- Job: finish the front edge of a display cabinet's roof, above a glazed window.
- It spans two side panels, 470 mm apart. Datum: each panel's straight front and top edges, which are square to each other; the corner between them is rounded to R35.
- Rail underside: 21.7 mm below the top edge, flush with the roof board's underside. That board is 15 mm thick and begins 38.8 mm behind the front edge.
- The window frame's face lies 14.8 mm behind the front edge. The rail should stand slightly proud of it, and nothing may stand proud of the panels' outline.
- One 6 mm dowel at each end, 30 mm long with 10 mm of it in the panel: 27.3 mm behind the front edge and 14.2 mm below the top edge.
- Load: handling only. Indoors, in plain view.
- 60 a year.

The rail is a visible bar with a light load, so planed beech, sawn to length and lacquered, is enough.

It is 470 mm long and 15 mm thick, to run level with the roof board. A depth of 27 mm brings its face 3 mm in front of the window frame.

The top front edge decides the shape. Left square, that corner would lie 36.6 mm from the centre of the side panels' R35 corner, so it would stick out by 1.6 mm. Rounded to R10, the rail stays 2.4 mm inside the outline.

The dowel holes are 6.1 mm wide and 20.5 mm deep, half a millimetre deeper than the dowel needs. They sit at mid-thickness with 4.4 mm of wood above and below. At 15.5 mm from the front face they also clear the rounded edge.

The part in build123d (millimetres):

```python
"""Top rail.

The origin is the middle of its lower front edge, 11.8 behind the panels' front edge and 21.7 below their top edge.
y runs back along the panels' top edge, and z up along their front edge.
"""

import math
from build123d import *

DOWN = (Align.CENTER, Align.CENTER, Align.MAX)
X = Vector(1, 0, 0)
Y = Vector(0, 1, 0)
BOTH = (-1, 1)


def cos(degrees):
    return math.cos(math.radians(degrees))


def aim(point, way, across=None):
    """A frame at point whose z runs along way; for a dowel, point is its end in the panel, and way points out of the rail."""
    return Location(Plane(origin=point, z_dir=way, x_dir=across))


def spot(place, *point):
    return (place * Pos(*point)).position


def seen(place, frames):
    """Frames as the piece at place sees them."""
    return [place.inverse() * frame for frame in frames]


WIDTH = 500
REAR = 250
SIDE_T = 15
HALF = WIDTH / 2
INNER = HALF - SIDE_T
LEAN = 7  # the window leans back, and the top falls square to it
SHELF_TOP = 460
SHELF_T = 18
SHELF_BACK = -214
ROOF_T, RAIL_FRONT, RAIL_DEPTH, RAIL_R = 15, 3, 27, 10
DOWEL_L, DOWEL_HOLE, DOWEL_SHALLOW = 30, 6.1, 10
BACK_T = 9
BACK_IN = REAR - BACK_T
WINDOW_Y = -218
OPENING_H = 444
WINDOW = Pos(0, WINDOW_Y, SHELF_TOP + 0.5) * Rot(90 - LEAN, 0, 0)  # y up the slope, z toward the viewer
ROOF = WINDOW * aim((0, OPENING_H, RAIL_FRONT - RAIL_DEPTH), Y, X)  # y runs back along it
RAIL = ROOF * Pos(0, -RAIL_DEPTH, 0)
ROOF_L = (BACK_IN - ROOF.position.Y) / cos(LEAN)
DOWEL_LINE = [spot(ROOF, 0, 60, ROOF_T / 2), spot(ROOF, 0, ROOF_L - 60, ROOF_T / 2), spot(RAIL, 0, RAIL_DEPTH / 2 + 2, ROOF_T / 2), Vector(0, SHELF_BACK - 9, SHELF_TOP - SHELF_T / 2)]
SIDE_DOWELS = [aim(p + X * s * (INNER + DOWEL_SHALLOW), s * X) for s in BOTH for p in DOWEL_LINE]


def drill(frames, d, depth):
    """Holes that run down from each frame."""
    with Locations(*frames):
        Cylinder(d / 2, depth, align=DOWN, mode=Mode.SUBTRACT)


def dowel_holes(place, frames):
    drill([frame * Pos(0, 0, 0.5) for frame in seen(place, frames)], DOWEL_HOLE, DOWEL_L + 1)


with BuildPart() as rail:
    Box(2 * INNER, RAIL_DEPTH, ROOF_T, align=(Align.CENTER, Align.MIN, Align.MIN))
    fillet(rail.edges().filter_by(Axis.X).group_by(Axis.Z)[-1].sort_by(Axis.Y)[0], RAIL_R)
    dowel_holes(RAIL, SIDE_DOWELS[2::4])

result = rail.part
```
